A wing flap 817 mm long turns on a tube, with a bearing at each end. It needs a third in the middle, so that the tube doesn't bow. Design the arm that holds it; one per wing, 24 a year.

Datum: hinge axis. The bearing is a plain bush for the 18 mm tube, 20 mm outside and 8 mm long, pressed in. A flat spar stands ahead of the hinge, its rear face at 34.5 mm. One M4 screw comes through it from ahead, at hinge height; glue may be used too. The wing's skins are about 62 mm apart at the spar and end 12 mm ahead of the hinge.

The flap's nose is round, 27 mm in radius, and swings from 0 to 35° down. It has a slot 16 mm wide for the arm. The air load on this hinge is about 140 N, in either direction.

The load is small; the room is what shapes this arm. It must reach into the flap's slot and clear a nose that turns round it. A flat plate of 7075-T6, 8 mm thick, matches the bush's length and leaves 4 mm a side in the slot. It is laser-cut, and the bush's seat is reamed to 20 mm.

Round the seat stands a ring of 3.5 mm. A 12 mm neck joins it to the foot. The bush sees 140 N / (18 x 8 mm), about 1 MPa.

At the spar the foot spreads to nearly the full depth between the skins, for a long glue line against tipping. Its rear edge is hollowed on an arc 2 mm larger than the flap's nose, so the nose can pass.

The M4 thread runs 11 mm into the neck from the front and ends short of the seat. It pulls the foot home while the glue sets, and holds if the glue should fail.

CAD program (CadQuery, mm):

```python
"""Inner flap hinge arm. The middle hinge, x forward. It is screwed and bonded to the rear spar."""

import math
import cadquery as cq

X, Y, Z = cq.Vector(1, 0, 0), cq.Vector(0, 1, 0), cq.Vector(0, 0, 1)

FOIL_WALL = 0.6
EDGE_BOND = 0.1
ROOT_X, KINK_X = 245, 1155
WING_ROWS = [(ROOT_X, -352, 229, 377, -31, 55, 25, 16), (KINK_X, -389, 182, 380, 39, 58, 29, 16)]
COVE = 12  # the fixed skin ends so far ahead of a hinge
INNER_FLAP_X = (292, 1109)
REAR_SPAR = 3
SPAR = 36
ARM_THICK, ARM_BUSH = 8, 20  # the middle hinge


def straight(rows, t):
    """The values at t on a straight line between two rows (t, values...)."""
    a, b = rows
    q = (t - a[0]) / (b[0] - a[0])
    return [u + (v - u) * q for u, v in zip(a[1:], b[1:])]


def spread(a, b, count):
    return [a + (b - a) * k / (count - 1) for k in range(count)]


def solve(f, a, b):
    """Where f passes zero between a and b."""
    rising = f(a) < f(b)
    for _ in range(26):
        a, b = ((a + b) / 2, b) if (f((a + b) / 2) < 0) == rising else (a, (a + b) / 2)
    return (a + b) / 2


def normal(surface, a, b):
    return (surface(a + 0.01, b) - surface(a - 0.01, b)).cross(surface(a, b + 1e-4) - surface(a, b - 1e-4)).normalized()


def under(surface, depth):
    """The surface that lies so deep under this one."""
    return lambda a, b: surface(a, b) - normal(surface, a, b) * depth


def profile(t, thick, hinge, camber=0.0, side=1):
    """Height of an aerofoil at the fraction t of the way from its nose to its hinge (NACA four-digit, hinge at 77%)."""
    naca = lambda x: 10 * (0.2969 * math.sqrt(x) - 0.126 * x - 0.3516 * x**2 + 0.2843 * x**3 - 0.1015 * x**4)
    return side * (thick * naca(0.77 * t) + (hinge - thick * naca(0.77)) * t**3) + camber * 6.75 * t * (1 - t) ** 2


# The inner wing panel in the frame of its hinge: x along the hinge, y aft, z up.
# rows: place on the hinge, length ahead of it, half thickness, the same at the hinge, camber.
root, kink = (cq.Vector(row[0], row[2], row[4]) for row in WING_ROWS)
along = (kink - root).normalized()
rows = [(s, r[2] - r[1], *r[5:]) for s, r in zip((0, (kink - root).Length), WING_ROWS)]
chord = cq.Vector(along.y, math.sqrt(1 - along.y**2), 0)


def point(s, b):
    """b runs from the lower hinge edge (-1) round the nose (0) to the upper (1)."""
    ahead, thick, hinge, camber = straight(rows, s)
    return X * s - chord * (ahead * (1 - b * b)) + Z * profile(b * b, thick, hinge, camber, math.copysign(1, b))


def section(surface, station, thick, marks):
    """Points (forward, up) that keep a plate of this thickness, across the hinge at the station, inside a surface."""
    points = []
    for b in marks:
        pair = []
        for face in (-thick / 2, thick / 2):
            a = solve(lambda a: station - surface(a, b).x - face, station - 160, station + 160)
            p = surface(a, b)
            pair.append(cq.Vector(-p.y, p.z, 0))
        points.append(pair)
    middle = sum((pair[0] for pair in points), cq.Vector(0, 0, 0)) * (1 / len(points))
    found = []
    for k, (p, q) in enumerate(points):
        run = points[min(k + 1, len(points) - 1)][0] - points[max(k - 1, 0)][0]
        found.append((p, q, cq.Vector(run.y, -run.x, 0).normalized()))
    way = 1 if sum((p - middle).dot(out) for p, q, out in found) > 0 else -1
    inside = [p + out * (way * min(0, (q - p).dot(out) * way)) for p, q, out in found]
    return [(p.x, p.y) for p in inside]


arm_station = (sum(INNER_FLAP_X) / 2 - ROOT_X) / along.x
hinge_radius = straight(rows, arm_station)[2]
foot = SPAR - REAR_SPAR / 2
hole_d, hole_depth = 4, 11

# the foot fills the foil between the cove and the spar
foil_section = section(under(point, FOIL_WALL + EDGE_BOND), arm_station, ARM_THICK, spread(-1, 1, 41))
arm = (
    cq.Workplane("XY")
    .spline(foil_section)
    .close()
    .extrude(ARM_THICK / 2)
    .mirror("XY", union=True)
    .intersect(
        cq.Workplane("XY")
        .box(foot - COVE - 6, 200, 2 * ARM_THICK)
        .translate(((COVE + 6 + foot) / 2, 0, 0))
    )
    .cut(cq.Workplane("XY").cylinder(2 * ARM_THICK, hinge_radius + 2))
)

# the arm and its eye
arm = (
    arm.union(cq.Workplane("XY").box(foot, 12, ARM_THICK, centered=(False, True, True)))
    .union(cq.Workplane("XY").cylinder(ARM_THICK, ARM_BUSH / 2 + 3.5))
    .cut(cq.Workplane("XY").cylinder(2 * ARM_THICK, ARM_BUSH / 2))
)

# the room that a drill leaves, with its point
drilled = (
    cq.Workplane("XY")
    .polyline([
        (foot + 1, 0),
        (foot + 1, hole_d / 2),
        (foot - hole_depth, hole_d / 2),
        (foot - hole_depth - 0.3 * hole_d, 0),
    ])
    .close()
    .revolve(360, (0, 0, 0), (1, 0, 0))
)

result = arm.cut(drilled)
```
